A corner bracket for cable runways hangs from two side rails whose faces meet at 90 degrees. The brace is its backbone, lying along both rails and holding up a strut. The corner of the two faces is the datum.

Requirements:
- Leave free a triangle reaching 60 mm along each side rail, which a splice kit fills.
- Bear flat on each side rail, with room for a 25.4 mm wide clamp that can be shifted past a rung. The clamp takes this piece and the rail's 9.53 x 38.1 mm tube as an equal pair.
- Offer a flat face, square to the diagonal and at least 45 mm wide, for the strut.
- Meet, at both ends, the back of a curved rail: an arc of 314.8 mm radius, tangent to both side-rail faces.
- Carry 200 N acting 72 mm in front of the flat face.
- Stay joined to the rail and the strut for good, in dry indoor use.
- Quantity: 10,000 a year.

Two 45 degree bends with a flat between them take the brace round the splice kit. The line of the flat's back crosses the side rails at 69 mm, 6.4 mm clear of the triangle. The flat is 75.4 mm long, ample for the strut.

The clamp calls for a 9.53 x 38.1 mm section. I choose S235 tube with a 1.6 mm wall, since the load twists the flat and a closed section resists that well: 14.4 N m shared by two sides gives about 8 MPa of shear.

Both bends have a 22 mm centre-line radius, so one die serves. The outer wall stretches 22%, so a flat mandrel must support the broad walls.

Each leg has 157.8 mm of straight, most of it open to the clamp. It ends 237.9 mm from the corner, where its inner edge meets the arc. A square cut is enough there, and the open end drains the wash before coating.

CAD program (CadQuery, mm):

```python
"""Back brace.

The origin is the middle of the flat, on the tube's centre line; the corner of the side-rail faces is at y = 53.6.
"""

from math import cos, radians, sin, sqrt, tan
import cadquery as cq

TUBE_W = 9.53
TUBE_H = 38.1
TUBE_WALL = 1.6  # the nearest stock wall to 0.065 inch
TUBE_CORNER = 2
RAIL_R = 310  # on the centre line
RAIL_TURN = 90
SETBACK = 69  # along each side rail, from the corner to the line of the brace's flat, which clears the splice clamp
BRACE_TURN = RAIL_TURN / 2
BRACE_R = 22
RAIL_BACK_R = RAIL_R + TUBE_W / 2
BRACE_REACH = RAIL_BACK_R - sqrt(RAIL_BACK_R**2 - (RAIL_BACK_R - TUBE_W) ** 2)  # the tips land on the rail's back
BEND_TANGENT = (BRACE_R + TUBE_W / 2) * tan(radians(BRACE_TURN / 2))
BRACE_FLAT = SETBACK * sqrt(2) - 2 * BEND_TANGENT
BRACE_LEG = BRACE_REACH - SETBACK - BEND_TANGENT


def tube_section():
    bore = (
        cq.Sketch()
        .rect(TUBE_W - 2 * TUBE_WALL, TUBE_H - 2 * TUBE_WALL)
        .vertices()
        .fillet(TUBE_CORNER - TUBE_WALL)
        .reset()
    )
    return cq.Sketch().rect(TUBE_W, TUBE_H).vertices().fillet(TUBE_CORNER).reset().face(bore, mode="s")


path = (
    cq.Workplane("XY")
    .lineTo(BRACE_FLAT / 2, 0)
    .tangentArcPoint((BRACE_R * sin(radians(BRACE_TURN)), -BRACE_R * (1 - cos(radians(BRACE_TURN)))))
    .polarLine(BRACE_LEG, -BRACE_TURN)
    .wire()
)

brace = cq.Workplane("YZ").placeSketch(tube_section()).sweep(path).mirror("YZ", union=True)

result = brace
```
